Between a valve's click washer and its coil spring goes a part that spreads the spring's 39 N, keeps the coil central and limits how far a pull on the lever can lift the stack. Take the click washer's upper face as datum. A 9 mm round head rises 1.2 mm through the washer, and a 7.92 mm shaft continues above it. The coil has a 14.2 mm outside and an 11.4 mm inside diameter, and a fixed washer closes the space 8.5 mm up. The surrounding bore narrows to 16 mm. The click needs 0.2 mm of lift, but the click washer starts to leave its guides after 1 mm. Fuel surrounds everything; 20,000 pieces a year.

One flanged sleeve does all three jobs. It is turned from C360 brass, counterbored, grooved down to the sleeve and parted off in one chucking.

The flange is 15.2 mm across and 0.8 mm thick. It carries the whole coil and clears the 16 mm bore. The sleeve is 11 mm outside, leaving 0.2 mm all round inside the coil.

Its height sets the lift: 7.9 mm under a ceiling at 8.5 mm leaves 0.6 mm, enough for the click and short of the 1 mm at which the guides end.

The 8.2 mm bore clears the shaft but not the 9 mm head. A counterbore from below, 9.3 mm wide and 1.8 mm deep, therefore makes room for it with 0.6 mm above. That leaves a 0.85 mm wall beside it.

The model, in CadQuery:

```python
"""Spring seat."""

from math import sqrt
import cadquery as cq

BARREL_TOP = 22.3
PIN_D = 2
PIN_Z = 9.4
HOLLOW_TOP = -2
DETENT_T = 0.8
NOTCH_W = 1.2
WASHER_D, WASHER_BORE, WASHER_T = 15.2, 8.2, 0.8  # backing washer, and flange of the spring seat
SLEEVE_D, SEAT_CUP_D, SEAT_CUP = 11, 9.3, 1.8  # the seat's sleeve guides the spring
MOST_LIFT = 0.6  # then the sleeve meets the backing washer, with the tabs still in their recesses
CLICK_LIFT = (PIN_D - sqrt(PIN_D**2 - NOTCH_W**2)) / 2
DETENT_Z = PIN_Z + PIN_D / 2 - CLICK_LIFT
SEAT_Z = DETENT_Z + DETENT_T
BACKING_Z = BARREL_TOP + HOLLOW_TOP - WASHER_T
SEAT_H = round(BACKING_Z - MOST_LIFT - SEAT_Z, 1)

seat = (
    cq.Workplane("XY")
    .circle(WASHER_D / 2)
    .extrude(WASHER_T)
    .union(cq.Workplane("XY").circle(SLEEVE_D / 2).extrude(SEAT_H))
    .faces("<Z")
    .workplane()
    .cboreHole(WASHER_BORE, SEAT_CUP_D, SEAT_CUP)
)

result = seat
```
